A seal behind the sloping control panel of an outdoor machine. It stops water that enters round a push button and a status lamp.

- Datum: a point on the panel's centreline, in the plane of the seal; x sideways, y up the slope.
- Button body: 8.5 mm square, centred at (23, 1.8). The panel's hole in front of it is 13.2 across. The body's flat end stands 0.9 mm into that hole at the upper side, but stops 1.1 mm behind the panel at the lower. A round cap, 7.5 across, moves in front of it.
- Lamp: 3 mm across, at (−24, 1.8), on a 4 mm spacer that ends 1.3 mm behind the panel.
- Two plastic posts, up to 6 mm across, at (−11, 0.8) and (9, 0.8), run from the panel to the circuit board behind.
- Button, lamp and posts stand at 13.4° to the panel's normal.
- Room on the panel's flat back: x ±42, y −16 to 9.5; above that a hollow begins on the centreline.
- No load but the grip on button and lamp; rain and dust.
- Needed: 1,000 a year.

Water comes through the panel's holes, so the seal has to grip what stands in them. One strip of self-adhesive closed-cell foam does this for button and lamp together, and a steel-rule die cuts it with all its holes in place.

The strip is 68 × 19 mm with 3 mm corners. That spans both controls and covers the 13.2 mm hole all round. It is 2 mm thick.

The holes for the controls are undersized so that the foam closes on them: 8.1 × 8 mm for the 8.5 mm button, and 2.6 for the 3 mm lamp. The square body passes through at 13.4° and reaches only 0.9 mm into the foam at the button's lower side. In an opening 8.3 mm long, centred on the body, the squeeze there would run from nothing at the back to 0.17 mm. The lower edge is therefore raised by 0.3 mm, which makes the squeeze 0.25 mm at the back and 0.17 + 0.3 = 0.47 mm where the body ends. This puts a sliver of foam in the way of the cap when it is pressed right in, 0.2 mm high and 2.5 mm wide at the front. It is soft and lies over the open hole, so it should give way, but the button must be tried for free travel and latching. A 1 mm spacer under the button would bring the body deeper into the foam, but would also lift the upper edge of the cap's underside from 0.2 to 1.2 mm in front of the panel's overlay, where it could catch on the rim of the 8 mm hole. The posts need no seal, since they grow from the panel itself, so their holes are 6.5 mm and slip over them easily.

CAD program (CadQuery, mm):

```python
"""Panel seal. It is stuck behind the front panel, and closes round button and lamp."""

import math
import cadquery as cq

CAP_WALL = 2.5
PANEL_TOP = (166, 22)
PANEL_FOOT = (105, 36.5)
PANEL_TILT = math.degrees(math.atan2(PANEL_FOOT[1] - PANEL_TOP[1], PANEL_TOP[0] - PANEL_FOOT[0]))
LAMP_AT = (-24, 122)
BUTTON_AT = (23, 122)
BUTTON_BODY = (8.5, 8.2)
PANEL_BOARD_Z = 121
PANEL_SCREWS = ((-11, 121), (9, 121))
PANEL_SEAL = (68, 19, 2)
BUTTON_RAISE = 0.3  # of the opening's lower edge, where the button hardly enters the foam

shift = (CAP_WALL + PANEL_SEAL[2] / 2) * math.tan(math.radians(PANEL_TILT))

seal = cq.Workplane("XY").box(*PANEL_SEAL, centered=(True, True, False)).edges("|Z").fillet(3)

button = (
    cq.Workplane("XY")
    .center(BUTTON_AT[0], BUTTON_AT[1] - PANEL_BOARD_Z + shift + BUTTON_RAISE / 2)
    .rect(BUTTON_BODY[0] - 0.4, BUTTON_BODY[0] - 0.2 - BUTTON_RAISE)
    .extrude(PANEL_SEAL[2])
    .edges("|Z")
    .fillet(1)
)
seal = seal.cut(button)

for (x, z), d in ((LAMP_AT, 2.6), *[(at, 6.5) for at in PANEL_SCREWS]):
    seal = seal.cut(
        cq.Workplane("XY").center(x, z - PANEL_BOARD_Z + shift).circle(d / 2).extrude(PANEL_SEAL[2])
    )

result = seal
```
